Each drive of a robot slides up and down on two 12 mm rods, and its rise must end after 4 mm. On each rod a coil spring with a 19 mm bore stands between the rod's fixed head and a steel washer (13 mm bore, 24 mm outside) on the moving drive, 80.5 mm apart at rest. When the robot is pushed until it stands on one tyre, the stops on that drive's two rods share its weight, about 470 N each; it works indoors, and 240 stops are needed a year.

The stop fits inside the spring, as a sleeve glued to the rod under its head. Its length follows from the travel: 80.5 − 4 = 76.5 mm.

A tube of 16 mm outside and 12.2 mm bore slips over the rod and leaves 1.5 mm all round to the spring. It lands on the washer's inner part, while the spring bears further out. Tube and washer meet on a ring of 68 mm², so 470 N gives 7 MPa and 6063-T6 tube is ample. Stock tube of 16 x 2 mm has a bore of 12 mm, which does not slip over a 12 mm rod, so each piece is sawn to length, drilled out to 12.2 mm and deburred at both ends.

CAD program (CadQuery, mm):

```python
"""Bump stop."""

import cadquery as cq

BUMP = 4
SLIDER = (42, 36, 28)
SLIDER_Z = (160, 260)
ROD_TOP = 361
SEAT_WASHER = (24, 13, 2.5)  # ISO 7089 M12: bridges the upper bushing's seal, so that spring and bump stop bear on its block
DRIVE_SPRING = dict(wire=2.5, outer=24, active_coils=8, free_length=95.5, fitted_length=ROD_TOP - SLIDER_Z[1] - SLIDER[1] / 2 - SEAT_WASHER[2])


def sleeve(outer, inner, length):
    return cq.Workplane("XY").circle(outer / 2).circle(inner / 2).extrude(length)


STOP_TUBE = (16, 12.2)
BUMP_STOP = DRIVE_SPRING["fitted_length"] - BUMP

result = sleeve(*STOP_TUBE, BUMP_STOP)
```
